- This part closes the open left side of a fuse holder's pole, 690 V, and carries half of the moving carrier's bearing.
- Datum: pole's middle (x), rail's face (y, front negative), underside (z), in mm.
- Base: its inner walls end at x -7.8, and a skirt 0.6 thick surrounds them up to x -8.7. The module ends at x -8.9.
- Carrier: 4.3 bore at y -49, z 22.5, turning 60 degrees. Its middle web fills x -0.7 to 0.7. Its bulkhead must also be stopped by a 4 mm round at y -56.2, z 34.5. Its front plate shuts on this part's front edge, with its back at y -58.6; a boss behind the plate reaches y -55.4 at z 41.1 to 47.4, and its underside slopes down to z 39.5 at the plate.
- Neighbouring pole: three pegs, 2 in diameter and 4 long, enter from the left at y/z -49/22.5, -56.2/34.5 and -35.5/64. They must hold by their fit. Two clips pushed in from the back at y/z 3/63.6 and 0/33 also tie the poles; their legs run along x -6.9, and their barbs must hook on this part 7.2 in front of those points.
- Contacts: the fuse's jaws lie at z 16.3 to 21.5 and 48.8 to 54, with the edges of their backs at x -4.15. This part must keep the lower one from rising, the upper one from sinking and both from moving left. It must also bear the lower one's left leaf from below, as the closing carrier pushes the fuse in from above.
- Catch spring: 3.8 in diameter, upright at x 0, y -11, from z 6.2 to 19.5. It must not bow to the left.
- Rail: lower lip at y 0 to 1, edge at z 23.6. An upward push on the holder must be stopped here.
- Live terminals lie close to the joint at both ends.
- Quantity: 400,000 a year.

Since the joint lies beside live terminals, it has to be closed as well as strong. A cover in the same PA6-GF30 V0 as the base can be welded to its walls ultrasonically. It is a 1.1 mm plate that drops inside the skirt, with all ribs along the draw, so a plain two-plate mould makes it. Two flat faces would spread the weld's energy and might not close beside the terminals. So a pointed bead, 0.3 mm high and 0.4 mm wide at its foot, runs along the plate's inner face where it meets the base's outer walls and main partitions. The program draws it as moulded; the weld melts it flat, and the plate then lies on the walls.

Tongues 3 mm deep lap behind the base's end walls and lengthen the surface path from the terminals.

A plate with the same outline as the skirt's inside would jam, and so would tongues that clear the end walls by only 0.02 mm. The plate's edge inside the skirt and the tongues' faces beside the base's walls are therefore set in by 0.1 mm, of which the draft takes 0.01. The front edge, on which the carrier's plate shuts, has no skirt and needs no play.

The pivot and stop posts are 4 mm thick and 5 mm long, ending 2.1 mm short of the carrier's web. They and a third post have blind hexagonal sockets, 1.94 mm across flats. The 2 mm pegs press on six flats, which yield more easily than a full round bore.

An ear at the back ends at z 23.25, so the holder can rise only 0.35 mm before the rail's lip stops it.

CAD program (build123d, mm):

```python
"""Cover."""

from math import acos, asin, cos, degrees, radians, sin, tan
from build123d import *

POLE, HEIGHT, NOSE_HEIGHT = 17.8, 82, 44.5  # modular device, DIN 43880
SHOULDER, FRONT, BACK, HEEL = -41.5, -60, 5.5, -4.7
WALL, SIDE, RIB, SKIRT, DRAFT = 1.3, 1.1, 1.3, 0.6, 0.5
HALF, MID = POLE / 2, HEIGHT / 2
INNER = HALF - SIDE
NOSE_LOW, NOSE_TOP = MID - NOSE_HEIGHT / 2, MID + NOSE_HEIGHT / 2
RECESS_DEPTH = 0.9
GRIP_Y = -53.3
HOOD_TOP = NOSE_TOP + 0.15  # at the shoulder; draft
RAIL_LOW, RAIL_TOP, LIP_SLOT, HOOK_TIP = 23.25, 58.6, 1.15, 56
NOTCH_Y, NOTCH_Z, NOTCH_HEIGHT, BACK_TOP = 3, 63.6, 3, 66.4
HEEL_TOP, NOTCH_LOW, NOTCH_TOP = RAIL_LOW + 0.1, NOTCH_Z - NOTCH_HEIGHT / 2, NOTCH_Z + NOTCH_HEIGHT / 2
TERMINAL_Z = 9
WELL_DEPTH = 3.4
MOUTH_LENGTH = 10
MOUTH_Y = -20.6
HEAD_HEIGHT = 2.6
SHANK = 10.1
CAGE_LENGTH = 8
TIP_Y = SHOULDER + WELL_DEPTH + 0.15 + HEAD_HEIGHT + SHANK
BAY_TOP = TERMINAL_Z + CAGE_LENGTH / 2 + 0.1
FUSE_D = 10.3
FUSE_LENGTH = 38
FUSE_Z = 15.8
STRIP_T, STRIP_R, JAW_HEIGHT, JAW_BACK, JAW_SQUEEZE = 0.8, 0.8, 5.2, -15.1, 0.2
SPRING_T = 0.6
JAW_Z = {-1: FUSE_Z + 3.1, 1: FUSE_Z + FUSE_LENGTH - 2.4}  # by end: -1 lower, 1 upper; at the caps' ends, so that they let go early
LEAF_X = FUSE_D / 2 - JAW_SQUEEZE + STRIP_T / 2
NECK = LEAF_X - STRIP_T / 2 - STRIP_R
SEAT_Y, SEAT_FRONT, LEAF_PAD_Y, KEEPER_Y = JAW_BACK + SPRING_T + 0.05, -22.5, -28.2, JAW_BACK - STRIP_T - 0.2
PIVOT_Y, PIVOT_Z, POST_D, POST_LENGTH, OPEN = -49, 22.5, 4, 5, 60
PLATE = 1.4
LINK_Y = -57.8
LINK_Z = 44.2
BULKHEAD_Y = -40.2
STOP_R = 14
PLATE_BACK = FRONT + PLATE
CATCH_LOW = 15
CATCH_TRAVEL = 2.8
LUG_Z = 19.5
CATCH_STOP = CATCH_LOW - CATCH_TRAVEL - 0.2
COIL_D = 3.8
COIL_Y = -11
COIL_Z = 6.2
CLIP_GRIP = 2
CLIP_LEG = 7.2
CLIP_SEATS = [(NOTCH_Y, NOTCH_Z), (0, 33)]
PEG_D = 2
PEG_PRESS = 0.06
TOP_POST = (-35.5, 64)


def polar(r, angle):
    """The (y, z) at r from the pivot, angle degrees behind the upright."""
    return PIVOT_Y + r * sin(radians(angle)), PIVOT_Z + r * cos(radians(angle))


def arc(r, start, end):
    """Outline points for an arc about the pivot."""
    return [polar(r, start), (*polar(r / cos(radians(end - start) / 2), (start + end) / 2), r), polar(r, end)]


def angle_at(r, y=None, z=None):
    """The angle at which that circle about the pivot reaches y, or z."""
    return degrees(asin((y - PIVOT_Y) / r) if z is None else acos((z - PIVOT_Z) / r))


def box(y0, y1, z0, z1):
    return [(y0, z0), (y1, z0), (y1, z1), (y0, z1)]


def mirrored(points):
    return [(y, HEIGHT - z, *r) for y, z, *r in reversed(points)]


def profile(points):
    """A side outline through (y, z) or (y, z, corner radius); a corner that takes both its sides whole is a plain arc."""
    corners = [Vector(p[:2]) for p in points]
    with BuildSketch() as sketch:
        with BuildLine():
            ends = []
            for k, (corner, point) in enumerate(zip(corners, points)):
                a, b = ((corners[(k + way) % len(points)] - corner).normalized() for way in (-1, 1))
                leg = point[2] / tan(radians(a.get_angle(b)) / 2) if point[2:] else 0
                ends.append((corner + a * leg, corner + b * leg))
                if leg:
                    TangentArc(*ends[-1], tangent=-a)
            for (_, start), (end, _) in zip(ends, ends[1:] + ends[:1]):
                if (end - start).length > 1e-6:
                    Line(start, end)
        make_face()
    return sketch.sketch


def drafted(outline, x0, x1, angle=DRAFT):
    """A side outline, true at x0, drawn to x1 and narrowing by the draft."""
    plane = Plane.YZ.offset(x0)
    with BuildPart() as part:
        with BuildSketch(plane):
            add(profile(outline) if isinstance(outline, list) else outline)
        extrude(amount=x1 - x0)
        if angle:
            sides = [f for f in part.faces() if abs(f.normal_at().X) < 0.5]
            draft(sides, plane, angle if x1 > x0 else -angle)
    return part.part


def disc(centre, r, length=0):
    """A circle, or an upright oblong of that length."""
    with BuildSketch() as sketch:
        with Locations(centre):
            SlotOverall(length, 2 * r, rotation=90) if length else Circle(r)
    return sketch.sketch


CHEEK_Y = PLATE_BACK + 0.05  # the carrier's plate shuts on this edge
OUTLINE = [
    (SHOULDER, 0, 0.6), (HEEL - 0.9, 0), (HEEL, 2.3), (HEEL, HEEL_TOP, 1), (0, HEEL_TOP),
    (0, RAIL_TOP), (LIP_SLOT, RAIL_TOP), (LIP_SLOT + 0.05, RAIL_TOP - 1.4), (3.2, HOOK_TIP), (BACK, HOOK_TIP),
    (BACK, NOTCH_LOW), (NOTCH_Y, NOTCH_LOW), (NOTCH_Y, NOTCH_TOP), (BACK, NOTCH_TOP), (BACK, BACK_TOP),
    (0, HEIGHT), (SHOULDER, HEIGHT, 0.9), (SHOULDER, HOOD_TOP), (CHEEK_Y, NOSE_TOP),
    (CHEEK_Y, LINK_Z + 3.4), (LINK_Y + 2.6, LINK_Z + 3.4, 1.6),  # notch for the carrier's link boss
    (LINK_Y + 2.6, LINK_Z - 3.2, 1.6), (CHEEK_Y, LINK_Z - 4.9),
    *arc(PIVOT_Y - CHEEK_Y, -90, -angle_at(PIVOT_Y - CHEEK_Y, z=NOSE_LOW)),  # room for the plate to swing
    (SHOULDER, NOSE_LOW)]
PAD_BACK, SHOULDER_BACK, WELL_BACK = MOUTH_Y + MOUTH_LENGTH / 2 + WALL, SHOULDER + RECESS_DEPTH + 1, SHOULDER + WELL_DEPTH
KEEPER_Z = JAW_Z[1] + JAW_HEIGHT / 2 + 0.2
PLAY = 0.1  # beside the base's skirt and walls, so that the cover drops in
EDGE = SKIRT + PLAY
NOSE_GAP = [(GRIP_Y - PLAY, NOSE_TOP + 1), (FRONT, NOSE_TOP + 1), (FRONT, NOSE_LOW - 1), (PIVOT_Y + 2.9 - PLAY, NOSE_LOW - 1), (PIVOT_Y + 2.9 - PLAY, NOSE_LOW + EDGE)]
CATCH_GAP = [(HEEL + 1.6, CATCH_STOP + PLAY), (HEEL + 1.6, HEEL_TOP - PLAY), (HEEL - WALL - PLAY, HEEL_TOP - PLAY)]
LEDGE_Y = SHOULDER_BACK - 0.5 + PLAY
END_LEDGE = [(LEDGE_Y, BAY_TOP + 0.8 - PLAY), (SHOULDER + EDGE, BAY_TOP + 0.8 - PLAY), (SHOULDER + EDGE, EDGE)]
REBATE = [  # the cover lies on all the walls, with play inside a skirt
    *END_LEDGE, (HEEL - WALL - PLAY, EDGE), (HEEL - EDGE, 2.4), (HEEL - EDGE, CATCH_STOP + PLAY), *CATCH_GAP, (HEEL - WALL - PLAY, HEEL_TOP + EDGE), (-EDGE, HEEL_TOP + EDGE),
    (-EDGE, RAIL_TOP + EDGE), (NOTCH_Y - EDGE, RAIL_TOP + EDGE), (NOTCH_Y - EDGE, NOTCH_TOP + EDGE), (BACK - EDGE, NOTCH_TOP + EDGE), (BACK - EDGE, BACK_TOP),
    (-0.4 - PLAY, HEIGHT - EDGE), *mirrored(END_LEDGE), (LEDGE_Y, NOSE_TOP - EDGE), (GRIP_Y - PLAY, NOSE_TOP - EDGE), *NOSE_GAP, (LEDGE_Y, NOSE_LOW + EDGE)]

# Weld bead: middle lines on the base's outer walls and main partitions
BEAD_WIDTH, BEAD_HEIGHT, BEAD_FLANK = 0.4, 0.3, 30
LEDGE, BEAD_Y = (EDGE + WALL) / 2, LEDGE_Y + 0.25
BAY_Z, LOW_Z, ROOF_Z = BAY_TOP + RIB / 2, COIL_Z - RIB / 2, 28.65
CAGE_Y, REAR_Y = TIP_Y + 7.95, SEAT_Y + RIB / 2
BAY_BEADS = [
    [(BEAD_Y, BAY_Z), (TIP_Y - 0.5, BAY_Z)], [(TIP_Y + 1.4, BAY_Z), (REAR_Y, BAY_Z)],  # the contact's tongue passes between
    [(CAGE_Y, BAY_Z), (CAGE_Y, LOW_Z), (REAR_Y, LOW_Z)]]
BEADS = [
    [(PIVOT_Y + 3.8, NOSE_LOW + LEDGE), (BEAD_Y, NOSE_LOW + LEDGE), (BEAD_Y, LEDGE), (HEEL - 1.6, LEDGE), (HEEL - 1, 2.5), (HEEL - 1, CATCH_STOP - 0.4)],
    [(HEEL - 1, HEEL_TOP + LEDGE), (-LEDGE, HEEL_TOP + LEDGE), (-LEDGE, RAIL_TOP + LEDGE), (NOTCH_Y - LEDGE, RAIL_TOP + LEDGE),
     (NOTCH_Y - LEDGE, NOTCH_TOP + LEDGE), (BACK - LEDGE, NOTCH_TOP + LEDGE), (-0.75, HEIGHT - LEDGE), (BEAD_Y, HEIGHT - LEDGE),
     (BEAD_Y, NOSE_TOP - 1.2), (GRIP_Y + 0.3, NOSE_TOP - 1.2)],
    [(REAR_Y, LOW_Z), (REAR_Y, HEIGHT - LOW_Z)], [(REAR_Y, LOW_Z), (HEEL - 1, LOW_Z)], [(REAR_Y, ROOF_Z), (-LEDGE, ROOF_Z)],
    *BAY_BEADS, *[mirrored(path) for path in BAY_BEADS]]
STOP_ANGLE = angle_at(STOP_R, BULKHEAD_Y - POST_D / 2)  # where the stop post meets the open carrier's bulkhead
STOP_POST = polar(STOP_R, STOP_ANGLE - OPEN)
POSTS = [(PIVOT_Y, PIVOT_Z), STOP_POST]
PEGS = [*POSTS, TOP_POST]


def side_features(way):
    """Ribs and posts that stand alike on the base (way 1) and the cover (-1), as drafted solids."""
    seats = [(box(SEAT_FRONT, SEAT_Y - 0.8 + 1.2 * way, z, z + RIB), NECK + 0.15)
             for z in (JAW_Z[-1] + JAW_HEIGHT / 2 + 0.1, JAW_Z[1] - JAW_HEIGHT / 2 - 0.1 - RIB)]
    sink, under = 0.6 * (way > 0), (BAY_TOP + RIB - 0.2 * way, JAW_Z[-1] - JAW_HEIGHT / 2 - 0.1)
    tail = KEEPER_Y + 0.2 - sink, SEAT_Y - 0.1 + sink
    pads = [(outline, NECK + 0.1) for outline in (  # on the tails' edges, and under the lower leaves
        box(*tail, *under), box(*tail, KEEPER_Z + 0.05, KEEPER_Z + RIB - 0.05), box(LEAF_PAD_Y, LEAF_PAD_Y + RIB, *under))]
    coil = [(box(COIL_Y - RIB / 2, COIL_Y + RIB / 2, COIL_Z - way * 0.3, LUG_Z - CATCH_TRAVEL - 0.5), COIL_D / 2 + 0.2)]
    ledges = [(box(y - CLIP_LEG, y - WALL + way * 0.3, z - RIB / 2, z + RIB / 2), HALF - CLIP_GRIP) for y, z in CLIP_SEATS]
    posts = [(disc(centre, POST_D / 2), INNER - POST_LENGTH) for centre in (POSTS if way > 0 else PEGS)]
    return [drafted(outline, way * INNER, way * top) for outline, top in seats + pads + coil + ledges + posts]


def sockets(reach=1):
    """Blind holes in the cover's posts, whose flats grip the pegs."""
    with BuildPart() as part:
        with BuildSketch(Plane.YZ.offset(POST_LENGTH - HALF)):
            with Locations(*PEGS):
                RegularPolygon((PEG_D - PEG_PRESS) / 2, 6, major_radius=False)
        extrude(amount=-POST_LENGTH - reach)
    return part.part


def bead(start, end):
    """A pointed ridge along that line on the plate's inner face, which the weld melts flat."""
    a, b = Vector(start), Vector(end)
    along = (b - a).normalized() * (BEAD_WIDTH / 2)
    across = Vector(-along.Y, along.X, 0)
    corners = [a - along - across, b + along - across, b + along + across, a - along + across]
    return drafted([(p.X, p.Y) for p in corners], -INNER, BEAD_HEIGHT - INNER, BEAD_FLANK)


ear = [(HEEL - 1, CATCH_LOW), (HEEL, CATCH_LOW), (LIP_SLOT, RAIL_LOW - 2.5), (LIP_SLOT, RAIL_LOW - 0.3), (LIP_SLOT - 0.4, RAIL_LOW), (HEEL - 1, RAIL_LOW)]
laps = [box(*span, WALL + PLAY, WALL + SIDE) for span in ((WELL_BACK + PLAY, TIP_Y - 1.8), (PAD_BACK + PLAY, HEEL - 2.2))]
with BuildSketch() as plate:
    add(profile(REBATE))
    add(profile(OUTLINE), mode=Mode.INTERSECT)
    add(profile(box(HEEL, 0, 0, HEEL_TOP + 0.3)), mode=Mode.SUBTRACT)
    add(profile(ear))  # fixed shoulder under the rail's lower lip, so that a push from below can't lift the hook off
with BuildPart() as part:
    add(drafted(plate.sketch, -INNER, -HALF))
    add(side_features(-1))
    add([drafted(lap, -INNER, 3 - INNER) for lap in laps + [mirrored(lap) for lap in laps]])  # behind the end walls, they lengthen the creepage
    add([bead(start, end) for path in BEADS for start, end in zip(path, path[1:])])
    add(sockets(), mode=Mode.SUBTRACT)

result = part.part
```
